On each side of a thrust bearing pair, a ring has to fill the shaft between the bearing and what clamps it. On one side that is the screw's shoulder, with a face 22 across; on the other, a lock nut 30 across. The same ring should serve both places: 60 a year.

The shaft is 16.99 in diameter and turns at 3,000 rpm. From the bearing's face, a rubber seal made for a 22 mm shaft touches the ring at 2.5. The housing's cover ends at 7.3, and the lock nut mustn't rub on it. The shoulder's position on the screw will follow your length.

The ring passes up to 3,000 N along the shaft, besides the lock nut's clamping. The fitter pushes it through the seal by hand, either way round. Some dust gets about.

Length comes from the cover: 8 mm holds the lock nut 0.7 clear of it. The outside is 22 for the seal, and the bore 17.02, so that it slides on the shaft by hand with 0.03 of play.

A seal lip with dust under it would soon groove soft steel. The ring is therefore turned from C45 with grinding stock, hardened, and ground outside, inside and on both faces. Ground faces also keep the clamped bearings square to the shaft.

Each end tapers by 0.4 in radius over 1.2 of length, to let the lip ride up. Left sharp, the taper would start with an edge 21.2 across, and the free lip of a seal for a 22 mm shaft can measure about 21, so that edge could cut it. The outer edge of both end faces therefore has a radius of 0.3, polished once the faces are ground. The flat face ends at 20.8 across, and the lip rides up on the rounding. With both ends alike, the ring can't be fitted the wrong way round. The bore has 0.3 chamfers. With the outer edges rounded, that leaves about 95 mm² of end face, so 3,000 N presses with 32 MPa. The lock nut's clamping comes on top: even 10,000 N of it would bring the pressure only to 137 MPa, which is little for this steel once hardened.

The part in FreeCAD (millimetres):

```python
"""Bearing spacer. A seal runs on it; both ends have a shallow lead-in for the lip."""

import FreeCAD as App
import Part
from FreeCAD import Vector

SPACER_D, SPACER_BORE, SPACER_L, SPACER_NOSE, SPACER_MOUTH = 22, 17.02, 8, (0.4, 1.2), 0.3
SPACER_ROUND = 0.3  # where the tapers start; polished after grinding, so that it can't cut the seal's lip


def turned(*outline):
    """The solid that an outline of (radius, z) sweeps about z."""
    points = [Vector(r, 0, z) for r, z in outline]
    face = Part.Face(Part.makePolygon(points + points[:1]))
    return face.revolve(Vector(0, 0, 0), Vector(0, 0, 1), 360)


def circles(shape, radius):
    """The circular edges of a radius."""
    return [e for e in shape.Edges if isinstance(e.Curve, Part.Circle) and abs(e.Curve.Radius - radius) < 1e-4]


bore, rim, (drop, run) = SPACER_BORE / 2, SPACER_D / 2, SPACER_NOSE
spacer = turned((bore, 0), (rim - drop, 0), (rim, run), (rim, SPACER_L - run), (rim - drop, SPACER_L), (bore, SPACER_L))
spacer = spacer.makeChamfer(SPACER_MOUTH, circles(spacer, bore))
spacer = spacer.makeFillet(SPACER_ROUND, circles(spacer, rim - drop))

result = spacer
Part.show(result)
```
